Under each rear motor of a spraying drone hangs a spinning-disc atomizer. Design the hollow column that carries it. Heights are in mm down from the column's top face, on its axis.

1. Top: a flat seat of 35 diameter, with two 3.5 mm tapping screws from above, 11.5 either side of the axis. Two cables come down the middle through a 12 mm passage.
2. A solenoid valve goes inside from below. Its body is 26 across, centred 6 off the axis toward the column's front, which faces outboard, and spans 71 to 107. Its two ports, 12 across, stick out at the front at 86 and 100. At 93 a boss 8 across reaches 22.2 from the column's axis on each side, and an M3 screw enters each boss.
3. The atomizer's housing meets the column at 118. It is 50 across there, with a spigot of 45.8 that reaches 10 up inside, and a 2.9 mm tapping screw from each side at 113.
4. Hanging mass: about 0.35 kg, centred 160 down. Landings reach 3 g.
5. Spray, sun and hosing. 40,000 a year.

The valve sets the width and the seat sets the top, so the column is a tube that grows: 34 mm at the seat, 36 mm at 48 down, then out to 49 mm where the valve begins and 50 mm at the foot. Everything widens downward, so the core draws straight out. I mould it in PA6-GF30 with 2 mm walls.

Sideways, 0.35 kg at 3 g is 10 N on 160 mm, or 1.6 N m. Levered on the 17 mm seat radius, that pulls each top screw with about 50 N. The screws bite into 8.4 mm bosses under a top 4 mm thick.

The valve's ports stick out too far to pass a closed wall. A slot runs up from the foot to 78 mm, 19 mm wide at its mouth and 15 mm at its end, so the valve slides in complete and the mould can shut there on a lean. The four side holes of 3.2 mm are drilled in a jig.

The model, in build123d:

```python
"""Atomizer stalk."""

from math import acos, radians, sin, tan
from build123d import *

STALK_SCREWS = [(0, -11.5), (0, 11.5)]
STALK_FOOT = -118
STALK_D = 50
VALVE_Z = -93


def frame(origin, x, z):
    return Location(Plane(origin, x_dir=x, z_dir=z))


ADD, CUT = Mode.ADD, Mode.SUBTRACT
CENTRE = [(0, 0)]


def about_y(half):
    return half + [(-x, *rest) for x, *rest in half[::-1]]


def corners_of(points):
    """Each corner with the unit ways to its two neighbours."""
    spots = [Vector(p[0], p[1]) for p in points]
    return [(b, (a - b).normalized(), (c - b).normalized()) for a, b, c in zip(spots[-1:] + spots, spots, spots[1:] + spots[:1])]


def inset(points, by):
    """The outline moved inward; corners keep their radii."""
    hand = 1 if sum(a[0] * b[1] - a[1] * b[0] for a, b in zip(points, points[1:] + points[:1])) > 0 else -1
    moved = [b + (u + v) * (hand * by / v.cross(u).Z) for b, u, v in corners_of(points)]
    return [(m.X, m.Y, *p[2:]) for m, p in zip(moved, points)]


def outline(points, r=0):
    """A polygon with corners of radius r, or of a point's third number."""
    turns = []
    for p, (b, u, v) in zip(points, corners_of(points)):
        radius, half = p[2] if len(p) > 2 else r, acos(max(-1, u.dot(v))) / 2
        turns.append((b + u * (radius / tan(half)), b + (u + v).normalized() * (radius / sin(half) - radius), b + v * (radius / tan(half))) if radius else (b,))
    edges = []
    for here, following in zip(turns, turns[1:] + turns[:1]):
        edges += [Edge.make_three_point_arc(*here)] if len(here) > 1 else []
        edges.append(Edge.make_line(here[-1], following[0]))
    return Face(Wire(edges))


def side_between(a, b):
    ruled = Face.make_surface_from_curves(a, b)
    return Face(Wire.make_polygon([a @ 0, a @ 1, b @ 1, b @ 0])) if ruled.is_planar else ruled


def blend(levels, r=0, on=Plane.XY, mode=ADD):
    """A ruled loft through (height, outline) levels."""
    rims = [on.offset(z) * outline(points, r) for z, points in levels]
    sides = [side_between(a, b) for low, high in zip(rims, rims[1:]) for a, b in zip(low.edges(), high.edges())]
    add(Solid(Shell([rims[0], *sides, rims[-1]])), mode=mode)


def pad(points, z0, z1, draft=0, r=0, on=Plane.XY, mode=ADD):
    """An extrusion from z0 to z1 that narrows by its draft."""
    if draft:
        blend([(z0, points), (z1, inset(points, abs(z1 - z0) * tan(radians(draft))))], r, on, mode)
    else:
        extrude(on.offset(z0) * outline(points, r), amount=z1 - z0, dir=on.z_dir, mode=mode)


def pocket(points, z0, z1, draft=0, r=0, on=Plane.XY):
    pad(points, z0, z1, draft, r, on, CUT)


def spun(profile, spots=CENTRE, on=Plane.XY, mode=ADD):
    """A profile of (radius, height) revolved at each spot."""
    solid = revolve(Plane.XZ * outline(profile), Axis.Z, mode=Mode.PRIVATE)
    add([on.location * Pos(x, y) * solid for x, y in spots], mode=mode)


def peg(spots, d, z0, z1, draft=0, on=Plane.XY, mode=ADD):
    spun([(0, z0), (d / 2, z0), (d / 2 - abs(z1 - z0) * tan(radians(draft)), z1), (0, z1)], spots, on, mode)


def hole(spots, d, z0, z1, draft=0, on=Plane.XY):
    peg(spots, d, z0, z1, draft, on, CUT)


def bores(spots, z, d, depth, on=Plane.XY, **finish):
    """Drilled holes from height z, upward if depth is positive; finish is tap and tap_depth, or ream."""
    return [dict(at=on.from_local_coords((x, y, z)), along=on.z_dir * (1 if depth > 0 else -1), d=d, depth=abs(depth), **finish) for x, y in spots]


def drill(holes):
    for h in holes:
        r, depth = h.get("ream", h["d"]) / 2, h["depth"]
        mouth = [(h["tap"] / 2, 0), (h["tap"] / 2, h["tap_depth"]), (r, h["tap_depth"])] if "tap" in h else [(r, 0)]
        spun([(0, 0), *mouth, (r, depth), (0, depth + 0.6 * r)], on=Plane(h["at"], z_dir=h["along"]), mode=CUT)


def turned(profile):
    with BuildPart() as piece:
        spun(profile)
    return piece.part


def side_screws(z, r):
    return [frame((0, s * r, z), (1, 0, 0), (0, s, 0)) for s in (-1, 1)]


VALVE_SCREWS, HOUSING_SCREWS = side_screws(VALVE_Z, STALK_D / 2 - 0.2), side_screws(STALK_FOOT + 5, STALK_D / 2)
VALVE_SLOT = about_y([(9.5, STALK_FOOT - 1), (7.3, VALVE_Z + 15)])  # for the valve's ports
STALK_HOLES = [h for p in VALVE_SCREWS + HOUSING_SCREWS for h in bores(CENTRE, 0, 3.2, -3, Plane(p))]


def stalk_body(wall):
    return turned([(0, -2 * wall), (17.2 - wall, -2 * wall, 0.75 * wall), (18 - wall, -48, 20), (STALK_D / 2 - 0.5 - wall, -70, 14), (STALK_D / 2 - wall, STALK_FOOT), (0, STALK_FOOT)])


def stalk_moulding():
    with BuildPart() as stalk:
        add(stalk_body(0))
        add(stalk_body(2), mode=CUT)
        peg(STALK_SCREWS, 8.4, -3, -13, 1)
        hole(STALK_SCREWS, 2.9, 0, -13, 0.5)
        hole(CENTRE, 12, 0, -4, 1)
        pocket(VALVE_SLOT, 15, 30, on=Plane.YZ)
    return stalk.part


blank = stalk_moulding()
holes = STALK_HOLES

with BuildPart() as piece:
    add(blank)
    drill(holes)

result = piece.part
```
